In a robot's wiring box, the motor wires run beside a board that measures fine analogue signals. We need an earthed screen between them, 600 a year.

Take the M10 post's centre and top face as zero. A second post, M6, stands at x = -55 mm, level with it. Both tops are bare metal. The M10 post also takes the clamp on the motor cables' screens, which must be earthed through your part. The clamp reaches 25 mm to either side in y and holds a 28 mm bundle, centred 57 mm above the face it stands on. From there the wires run on towards -x.

The measuring board's edge lies along y = -41, from x = -80 to 70. Another board's edge lies along y = 19. The box's lid is 141 mm up. It is dry inside.

One angle does both jobs: its foot earths the clamp and its upright is the screen. It is laser-cut from 3 mm mild steel, bent once, and zinc plated instead of painted, because the faces under clamp and posts must conduct.

The upright stands from y = -35 to -32. That leaves 7 mm to the clamp and 6 mm to the measuring board. It is 100 mm high. The top of the cable bundle lies at 3 + 57 + 14 = 74 mm, so the screen rises 26 mm above it and still stays 41 mm under the lid.

It is 150 mm long, from x = -90 to 60, with the longer part on the side where the wires leave the clamp. The foot ends at y = 15, 4 mm short of the other board. Its holes are 11 and 6.6 mm.

CAD program (OpenSCAD, mm):

```openscad
// Screen plate. The M10 post's centre lies at SCREEN_AT, x = -505 and y = 24, and its top face at z = 0; the axes point as in the brief.

$fn = 96;

CLEAR = [[3, 3.4], [4, 4.5], [5, 5.5], [6, 6.6], [8, 9], [10, 11], [12, 13.5], [16, 17.5]];
SCREEN_AT = [-505, 24];
SCREEN_SCREW = [-560, 24];
// the plate between the motor wires and the measurement board
SCREEN_X = [-595, -445];
SCREEN_Y = [-11, 39];
SCREEN_H = 100;
SCREEN_T = 3;

t = SCREEN_T;
back = SCREEN_X[0];
front = SCREEN_X[1];
heel = SCREEN_Y[0];
toe = SCREEN_Y[1];
eps = 0.1;

function arc(centre, r, from, to, steps = $fn / 4) =
    [for (i = [0 : steps])
        let (a = from + (to - from) * i / steps)
        centre + r * [cos(a), sin(a)]];

module section() {
    bend = [heel + 2 * t, 2 * t];
    polygon(concat(
        [[heel, SCREEN_H]],
        arc(bend, 2 * t, 180, 270),
        [[toe, 0], [toe, t]],
        arc(bend, t, 270, 180),
        [[heel + t, SCREEN_H]]
    ));
}

difference() {
    translate([back, 0, 0])
        rotate([90, 0, 90])
            linear_extrude(front - back)
                section();

    for (hole = [[SCREEN_AT, 10], [SCREEN_SCREW, 6]])
        translate([hole[0].x, hole[0].y, -eps])
            cylinder(d = lookup(hole[1], CLEAR), h = t + 2 * eps);
}
```
